Behind a breaker's front panel, a small knob swings a shutter across the socket for the racking crank, to show that racking is barred. Design that shutter.

Origin: the knob's axis, seen from the front.
- The knob's stub is 8 round with two flats 6 apart, which lie level when barred. It turns by 19° and has no stop of its own: the shutter stops on the peg and on the panel's upper wall.
- A wave washer, 12.6 outside, presses on the front face. A screw in the stub, with a head 8 across, holds the rear face.
- The socket opens through a round well of 17.8, centred 45.3 to the left at the same height. The crank is a 10 mm hexagon.
- When barred, the shutter lies level on a peg 4 round, centred 28 to the left and 7.5 below.
- When open, it must leave the well completely free. The panel's upper wall is 20.5 above the axis.
- It should bear a crank resting on it with 10 N.
- Indoor use, 2,000 a year.

This is a flat lever, so I laser-cut it from 1.5 mm DC01, tumble it and zinc plate it.

Its hole is 8.1 round with flats 6.1 apart, so it turns with the knob without a further fastener for the torque. The screw's head laps the hole by 0.95 at each flat. The hub is 18 in diameter and gives the wave washer a full seat.

The arm is 11 wide, and both positions fix that. Barred, its lower edge lies on the peg, and it leaves only 3.4 free at the edge of the well, too little for a 10 mm hexagon. Open, its middle line passes 45.3 x sin 19° = 14.7 from the socket's centre, so its edge is at 9.2, just outside the well's radius of 8.9. An arm of 12 would show in the well. The tip's top then stands at 20.2, under the wall at 20.5. The play of 0.1 at the flats lets the arm lag by 1.1°, which would lower its edge by 0.8, into the well. But the knob turns on until the tip meets the wall, and there the edge is at 9.5.

A crank resting with 10 N bends it most across the hole: 10 x 45.3 / 4.5 mm³ = 101 MPa. A push of 50 N would bend the arm: it is a reminder, not a lock against force.

The model, in build123d:

```python
"""Lock blade."""

import math
from build123d import *

def polar(centre, radius, angle):
    return (centre[0] + radius * math.cos(math.radians(angle)), centre[1] + radius * math.sin(math.radians(angle)))


def heading(a, b):
    return math.degrees(math.atan2(b[1] - a[1], b[0] - a[0])) % 360


O = (0, 0)
SOCKET = (-2, 91)
KNOB = (43.3, 91)
BLADE_T = 1.5


def face_of(edges):
    face = Face(Wire(edges))
    return face if face.normal_at().Z > 0 else -face


def disc(centre, d):
    return face_of([Edge.make_circle(d / 2, Plane((*centre, 0)))])


def flatted(d, flat, ways, centre=O):
    """A round with flats at that distance from its middle, facing these ways."""
    half = math.degrees(math.acos(2 * flat / d))
    edges = []
    for way, following in zip(ways, [*ways[1:], ways[0] + 360]):
        rim = [polar(centre, d / 2, a) for a in (way - half, way + half, (way + following) / 2, following - half)]
        edges += [Edge.make_line(*rim[:2]), Edge.make_three_point_arc(*rim[1:])]
    return face_of(edges)


def arm(a, radius_a, b, radius_b):
    """Two rounds and the tangents between them: a link, a lever or a slot."""
    way, flank = heading(a, b), math.degrees(math.acos((radius_a - radius_b) / math.dist(a, b)))
    near = [polar(a, radius_a, way + turn) for turn in (flank, 180, -flank)]
    far = [polar(b, radius_b, way + turn) for turn in (-flank, 0, flank)]
    return face_of([Edge.make_three_point_arc(*near), Edge.make_line(near[2], far[0]), Edge.make_three_point_arc(*far), Edge.make_line(far[2], near[0])])


def cut(*faces):
    add(list(faces), mode=Mode.SUBTRACT)


with BuildPart() as blade:
    with BuildSketch():
        add([arm(O, 5.5, (SOCKET[0] - KNOB[0], 0), 5.5), disc(O, 18)])
        cut(flatted(8.1, 3.05, (90, 270)))
    extrude(amount=BLADE_T)

result = blade.part
```
